A 1,050 kg towed survey vehicle stands and slides on a ship's steel deck on two of these runners, and dives to 6,000 m between dives in hot sun. Each lies along the flat hull bottom, between skin seams at 552 and 2,923 mm along the hull, and is held by M10 screws into frame ribs at 670, 1,445, 1,955 and 2,790 mm. A sensor head beside them stands 35 mm out of the hull bottom and must never touch the deck. Eight are needed a year.

The runner has to slide, take knocks and add no weight in water. Polyethylene does all three, and at eight a year it is routed from thick sheet without tooling.

It is 50 mm high, which keeps the sensor head 15 mm off the deck, and 60 mm wide. The ends ramp up over 70 mm from a blunt 10 mm edge, so they ride over deck fittings instead of catching them.

Cold and pressure shorten polyethylene by about 7 mm a metre, while the metal frame hardly moves. Only the screw at 1,445 therefore locates the skid. The others sit in slots with 11 mm of slide each way; the farthest, 1,345 mm off, needs about 9.4. The screws bear on a floor 26 mm thick in recesses 26 mm wide. With washer and head they end 12 mm below the running face, which is the depth that may wear away before steel meets steel.

CAD program (CadQuery, mm):

```python
"""Skid."""

import cadquery as cq

SHOULDER = 40
BELLY = 50
RUNNER_X = (570, 2900)
SKID_W = 60
SKID_RAMP = 70
RUNNER_LAND, RUNNER_FLOOR, RUNNER_BORE_D = 10, 26, 26  # height of the blunt ends, floor under the screws, width of their recesses
RUNNER_SLIDE = 11  # each way in the slots: cold and pressure shorten polyethylene by 7 mm a metre
RIBS = (670, 1445, 1955, 2790)
CLEARANCE = {3: 3.4, 4: 4.5, 5: 5.5, 6: 6.6, 8: 9, 10: 11, 12: 13.5, 16: 17}
RUNNER_PINNED, RUNNER_SLOTS = RIBS[1], (RIBS[0], *RIBS[2:])


def runner_slots(z, width, height):
    return (
        cq.Workplane("XY", origin=(0, 0, z))
        .pushPoints([(x, 0) for x in RUNNER_SLOTS])
        .slot2D(2 * RUNNER_SLIDE + width, width)
        .extrude(height)
    )


def runner(width, out):
    """A rubbing strip with ramped ends. It lies on the hull at z = 0; one screw locates it, and it slides under the others."""
    start, end = RUNNER_X
    strip = (
        cq.Workplane("XZ")
        .polyline([(start, 0), (end, 0), (end, RUNNER_LAND), (end - SKID_RAMP, out), (start + SKID_RAMP, out), (start, RUNNER_LAND)])
        .close()
        .extrude(width / 2, both=True)
        .faces(">Z")
        .edges("|Y")
        .fillet(SHOULDER)
    )
    strip = (
        strip.copyWorkplane(cq.Workplane("XY", origin=(0, 0, out)))
        .pushPoints([(RUNNER_PINNED, 0)])
        .cboreHole(CLEARANCE[10], RUNNER_BORE_D, out - RUNNER_FLOOR)
    )
    return (
        strip
        .cut(runner_slots(0, CLEARANCE[10], RUNNER_FLOOR))
        .cut(runner_slots(RUNNER_FLOOR, RUNNER_BORE_D, out))
    )


def make_skid():
    return runner(SKID_W, BELLY)


result = make_skid()
```
